Subject: the bar that plastic IC tubes rest on. Two are used in each feeder, 600 a year.

It stands out sideways from a flat upright, 12 mm wide and 2.5 mm thick, with a 3.6 mm slot. An M3 × 12 screw with a 0.5 mm washer comes through the slot into the bar's end; slackening it lets the bar slide up and down.

Measured from the upright's inner face, three tubes cross the bar at 11.5, 22.5 and 33.5 mm, each up to 8.3 mm wide. The platform below ends at 47.5 mm, and the bar mustn't pass that line. Everything here vibrates at 55 Hz, so added weight costs stroke. The tubes press with 5 N; a hand may push with 50 N at the free end. Tubes must slide over the bar without being scratched. Static must drain from the bar into the upright, through the faces where they meet.

The outermost tube ends at 33.5 + 4.15 = 37.7 mm and the platform at 47.5 mm. A length of 46 mm carries all three with room to spare and stays 1.5 mm inside the line.

Weight points to aluminium: 10 g in 6061-T6, against 28 g in steel.

The diameter, 10 mm, comes from the joint. A push of 50 N at the end tries to tip the bar about the rim of its seat, which beside the slot lies 4.1 mm from the screw: 50 × 46 / 4.1 = 560 N. A tightened M3 pulls with well over 1,000 N, so the joint stays shut. The bar also stays within the upright's 12 mm.

It is turned from drawn rod. The thread is 10.5 mm deep, and the screw uses 9 mm of it. Both ends have 0.5 mm chamfers, and anodising gives a hard, smooth surface for the tubes. Anodising also insulates, so the threaded end is masked and its face stays bare metal against the upright.

The part in FreeCAD (millimetres):

```python
"""Rest rod: its threaded end, at z = 0, meets the upright's inner face, and the bar runs from there towards -Z."""

import FreeCAD as App
import Part
from FreeCAD import Vector

LONG_M3 = (3, 10.5)
PITCH = {3: 0.5, 4: 0.7, 5: 0.8, 12: 1}
ROD_D = 10
ROD_L = 46
ROD_CHAMFER = 0.5
BELOW = Vector(0, 0, -1)


def bore(shape, places, d, depth):
    return shape.cut([Part.makeCylinder(d / 2, depth, p, BELOW) for p in places])


def tap(shape, places, d, depth):
    """Blind threads, drilled three pitches deeper."""
    shape = bore(shape, places, d, depth)
    return bore(shape, places, d - PITCH[d], depth + 3 * PITCH[d])


rod = Part.makeCylinder(ROD_D / 2, ROD_L, Vector(0, 0, -ROD_L))
rod = rod.makeChamfer(ROD_CHAMFER, [e for e in rod.Edges if isinstance(e.Curve, Part.Circle)])
rod = tap(rod, [Vector(0, 0, 0)], *LONG_M3)

result = rod
Part.show(result)
```
